A robot's track is driven by two toothed discs on one hub. This is the outer disc, which also takes the torque from the hub. Datum: the drive axis, and the track's mid-plane.

- The track has a 10.65 mm pitch and moves 12 links a turn.
- Each link has a window for a tooth, 4.8 mm long, from 11.9 to 15.1 mm off the mid-plane. The link is 3.2 mm thick there, centred on the line of its pins.
- The disc's inner face sits at 12.5 mm, against a hub shoulder of 12 mm diameter. Beyond it the hub has a 10 mm spigot, 1.7 mm long, with two flats 8 mm apart. A 12 mm washer clamps the disc there.
- Three M3 screws on a 22 mm circle hold standoffs to the other disc. Its holes are each in line with a tooth, and the teeth of both discs must line up.
- Peak torque is 1.5 N m, either way; allow for the full 74 N pull on one tooth.
- Teeth rub on the links, dry. 1,000 are needed a year.

Twelve teeth at this pitch give a pitch circle of 41.1 mm. A flat disc is enough, laser-cut complete with its teeth. Paint would rub off the teeth at once, so it is bare 304 stainless.

At 1.9 mm the disc has 0.6 and 0.7 mm of side room in the windows. It is also thicker than the spigot is long, so the washer clamps it.

Each tooth is 4.2 mm wide at its root, to enter the 4.8 mm window, and curves to 1 mm at its tip, 21.5 mm from the axis, so it slips in and out as the links fold. The whole 74 N at the tip would bend the root to 74 × 3.5 / 5.6 = 46 MPa.

The bore is 10.2 mm with flats 8.2 mm apart, a play of 0.2 mm on the hub. The screw holes are 3.4 mm.

The model, in CadQuery:

```python
"""Outer disc. Z is the drive axis and points outward; Z = 0 is the inner face, 12.5 mm from the track's mid-plane."""

from math import cos, hypot, pi, sin
import cadquery as cq

T = 1.9  # 14 gauge, for 2 mm
TAB_PLAY = 0.2
TEETH = 12
TOOTH = [(18, 2.1), (19.8, 1.6), (21.5, 0.5)]  # root, flank and tip: along the radius, half width
STANDOFF_PCD = 22
HUB_D = 12
SPIGOT_D = 10
HUB_AF = 8
CLEAR = {3: 3.4, 4: 4.5, 5: 5.3, 6: 6.4}
seat = SPIGOT_D
across_flats = HUB_AF

(root, half), flank, tip = TOOTH


def turned(x, y, pitches):
    """The point (x, y), turned about the drive axis by a number of tooth pitches."""
    a = 2 * pi * pitches / TEETH
    return (x * cos(a) - y * sin(a), x * sin(a) + y * cos(a))


outline = cq.Workplane("XY").moveTo(root, -half)
for i in range(TEETH):
    outline = (
        outline.threePointArc(turned(flank[0], -flank[1], i), turned(tip[0], -tip[1], i))
        .lineTo(*turned(*tip, i))
        .threePointArc(turned(*flank, i), turned(root, half, i))
        .threePointArc(turned(hypot(root, half), 0, i + 0.5), turned(root, -half, i + 1))
    )

disc = (
    outline.close()
    .polarArray(STANDOFF_PCD / 2, 0, 360, 3)
    .circle(CLEAR[3] / 2)
    .extrude(T)
)

bore = (
    cq.Workplane("XY")
    .circle((seat + TAB_PLAY) / 2)
    .extrude(T)
    .intersect(cq.Workplane("XY").rect(across_flats + TAB_PLAY, 2 * HUB_D).extrude(T))
)

result = disc.cut(bore)
```
